An irrigation cart has a welded box frame, 1450 mm long outside. This part is the long upper edge on each side.

Measured from the front outer face of the box:
- It meets the upper cross members of the two ends, which are 50.8 mm square tubes, and must form flush, closed corners with them.
- Three uprights stand under it, centred at 25.4, 725 and 1424.6 mm.
- A cross tube meets its inner side at 725 mm. That tube steadies the pipe of a rain gun and brings up to 0.8 kN sideways, shared by the two long edges.
- Sheet panels sit inside the frame beside and below it.

It stands outdoors, in spray. 200 are needed a year, and the whole cart must stay light.

The load is small, so the lightest handy tube will do. Each rail takes 0.4 kN at the middle of a 1399 mm span: 400 × 1399 ÷ 4 = 140 N m. On 50.8 mm square tube with a 1.6 mm wall that is about 29 MPa, and the rail bends by about 0.9 mm. S235 is ample. One rail weighs about 3.4 kg.

Both ends are sawn at 45°, so that the outer side is 1450 mm long and the inner side 1348.4. The mitres close the tube against the end members without caps, and they leave flush corners. Nothing is drilled: uprights, cross tube and panel tabs are all welded to plain faces. The rail is the same turned over, so one cutting length serves both sides. It is painted with the finished frame.

CAD program (build123d, mm):

```python
"""Top rail, along x. The origin is at the middle of its length and section, 725 mm behind the box's front outer face; the box's outer side is -y."""

from build123d import *

TUBE, TUBE_WALL, ROOF_WALL, TUBE_R = 50.8, 2, 1.6, 4
HALF = TUBE / 2
BOX_L = 1450


def outline(points, plane=Plane.XY):
    with BuildSketch(plane) as sketch:
        with BuildLine():
            Polyline(*points, close=True)
        make_face()
    return sketch.sketch


def box_section(height=TUBE, width=TUBE, wall=TUBE_WALL, radius=TUBE_R, plane=Plane.YZ):
    with BuildSketch(plane) as sketch:
        RectangleRounded(width, height, radius)
        RectangleRounded(width - 2 * wall, height - 2 * wall, radius - wall, mode=Mode.SUBTRACT)
    return sketch.sketch


def mitre(x, way):
    """What a 45 degree saw cut takes off a rail's end; the long side is -y."""
    return outline([(x + way * TUBE, -TUBE), (x + way * TUBE, TUBE), (x - way * TUBE, TUBE)])


length = BOX_L - TUBE

with BuildPart() as rail:
    extrude(box_section(wall=ROOF_WALL), amount=length / 2 + HALF, both=True)
    for way in (-1, 1):
        extrude(mitre(way * length / 2, way), amount=TUBE, both=True, mode=Mode.SUBTRACT)

result = rail.part
```
